At the robot's rear, three controls need a panel: a battery isolator, a reset button and a charging socket. Datum: the floor plate's top, on the centre line, at the panel's outer face; x across.

The wiring behind fixes their places across the panel:
- Isolator, x = 55: hole 22.3, nut 27 across flats, knob 36 long that turns.
- Reset, x = -10: barrel 16, nut 18 across flats.
- Socket, x = -60: D size, hole 24, flange 26 x 31 behind the panel, two M3 screws on 19 x 24.

The isolator reaches 40 mm behind the face. Frame rails stand at x = ±140. The floor plate is 8 mm aluminium and may be tapped; it runs on for 20 mm outside the face. Allow for a push of 50 N on a plug. Dry, dusty; 5 a year.

I make an angle from 2 mm 5052 sheet with a single bend: a face 220 mm wide and 76 high, and a foot 24 mm deep that points inwards, so the plate outside the face stays free for the knob. The width leaves 30 mm to each rail for leads and fingers.

All three controls share one line 44 mm up. The turning knob then clears the floor by 26 mm. A 50 N push at that height bends the face with about 2.2 N m; over the full width that is 15 MPa, so it needs no ribs.

Every hole is laser cut in the flat, so the pattern is right before bending: 22.3, 16.2 and 24 mm, with two 3.4 mm holes set diagonally for the socket. Two 4.5 mm holes in the foot, 190 mm apart, take M4 screws into the plate, driven from above.

The part in FreeCAD (millimetres):

```python
"""Rear panel."""

import FreeCAD as App
import Part
from FreeCAD import Vector

CLEAR = {3: 3.4, 4: 4.5, 5: 5.5, 6: 6.6, 8: 9}  # clearance holes, ISO 273 medium
SHEET_T = 2
PANEL_W = 220
PANEL_H = 76
PANEL_FOOT = 24
PANEL_AXIS = 44
PANEL_SCREWS = [(x, -15) for x in (-95, 95)]
ISOLATOR_X, RESET_X, CHARGE_X = 55, -10, -60
CHARGE_SCREWS = [(-9.5, 12), (9.5, -12)]
PANEL_HOLES = [(ISOLATOR_X, 0, 22.3), (RESET_X, 0, 16.2), (CHARGE_X, 0, 24)] + [(CHARGE_X + x, -y, CLEAR[3]) for x, y in CHARGE_SCREWS]
PANEL_LINE = [(-PANEL_FOOT, SHEET_T / 2), (-SHEET_T / 2, SHEET_T / 2), (-SHEET_T / 2, PANEL_H)]


def folded(line, thickness):
    """Section of a bent sheet about its middle line."""
    start, corner, end = [Vector(0, y, z) for y, z in line]
    u = (start - corner).normalize()
    v = (end - corner).normalize()
    half = thickness / 2
    radius = 1.5 * thickness
    centre = corner + (u + v) * radius
    diagonal = (u + v).normalize()

    # one right-angle bend: outer side, then inner side
    sides = []
    for offset in (half, -half):
        r = radius + offset
        a = start - v * offset
        b = centre - v * r
        c = centre - u * r
        d = end - u * offset
        sides.append((a, d))
        sides.append([
            Part.LineSegment(a, b).toShape(),
            Part.Arc(b, centre - diagonal * r, c).toShape(),
            Part.LineSegment(c, d).toShape(),
        ])
    (outer_start, outer_end), outer, (inner_start, inner_end), inner = sides
    edges = outer + [Part.LineSegment(outer_end, inner_end).toShape()]
    edges += inner[::-1] + [Part.LineSegment(inner_start, outer_start).toShape()]
    return Part.Face(Part.Wire(edges))


section = folded(PANEL_LINE, SHEET_T)
section.translate(Vector(-PANEL_W / 2, 0, 0))
panel = section.extrude(Vector(PANEL_W, 0, 0))

holes = []
for x, y in PANEL_SCREWS:
    holes.append(Part.makeCylinder(CLEAR[4] / 2, SHEET_T + 2, Vector(x, y, -1)))
for x, z, size in PANEL_HOLES:
    holes.append(Part.makeCylinder(size / 2, SHEET_T + 2, Vector(x, 1, PANEL_AXIS + z), Vector(0, -1, 0)))

result = panel.cut(holes)
Part.show(result)
```
